We need the pipe that takes compressed R134a from compressor to condenser in a benchtop centrifuge. The compressor stands on rubber and shakes, most of all when it starts and stops. The condenser is fixed. The pipe must not crack at its joints.

Take the mouth of the compressor's outlet as datum. It is an upright socket for 6 mm tube, 8 mm deep. The condenser has the same socket at the same height, 30 mm to the right and 48 mm further back.

Free room around the datum: 63 mm up to the deck, 48 mm right to the cabinet wall, 20 mm left and 150 mm forwards. The compressor's top is 12 mm below.

The gas is hot, at about 13 bar when it condenses at 50 °C. Both joints are made inside the machine and must stay gas-tight. One per machine, 1,500 a year.

The sockets are only 57 mm apart. A pipe straight across would be stiff and would pass the compressor's movement into its joints. I therefore send it on a detour: up, forwards over the compressor, round a U and back. That makes 370 mm of tube, which gives by bending and twisting along its length.

The forward leg has 90 mm of straight and the return leg 138 mm. The loop reaches 123 mm forwards and 34 mm up, inside the free room.

The tube is copper, 6 × 0.8 mm, to suit the sockets and brazing. At 13 bar its wall carries 1.3 × 6 / (2 × 0.8) = 4.9 MPa, which is little for copper even when hot.

All bends have a 15 mm radius, two and a half diameters, so one bending tool makes them. Each end has 24 mm of straight: 8 mm sits in the socket and 16 mm keeps the bend away from the torch.

The model, in CadQuery:

```python
"""Hot gas line.

Machine coordinates in mm: x to the right, y to the back, z up.
The datum, the mouth of the compressor's socket, is at (584, 213, 205); the tube starts 8 below it, on the socket's floor.
"""

import math

import cadquery as cq

HOT_GAS_TUBE = (6, 0.8)
HOT_GAS = ((584, 213, 197), (0, 0, 1), (0, -1, 0), [("FEED", 24), ("BEND", 90, 15), ("FEED", 90), ("TURN", 90), ("BEND", 180, 15), ("FEED", 138), ("TURN", -90), ("BEND", 90, 15), ("FEED", 24)])


def run(start, heading, toward, moves):
    """The centre line of a bent tube."""
    at, heading, toward, edges = cq.Vector(start), cq.Vector(heading), cq.Vector(toward), []
    for move, size, *bend in moves:
        if move == "FEED":
            end = at + heading * size
            edges.append(cq.Edge.makeLine(at, end))
            at = end
            continue
        c, s = math.cos(math.radians(size)), math.sin(math.radians(size))
        if move == "TURN":
            toward = toward * c + heading.cross(toward) * s
        else:
            radius = bend[0]
            end = at + heading * (radius * s) + toward * (radius * (1 - c))
            edges.append(cq.Edge.makeTangentArc(at, heading, end))
            at = end
            heading, toward = heading * c + toward * s, toward * c - heading * s
    return edges


def pipe(path, d, wall):
    line = cq.Wire.assembleEdges(run(*path))
    return (
        cq.Workplane(cq.Plane(origin=path[0], normal=path[1]))
        .circle(d / 2)
        .circle(d / 2 - wall)
        .sweep(line, transition="transformed")
    )


result = pipe(HOT_GAS, *HOT_GAS_TUBE)
```
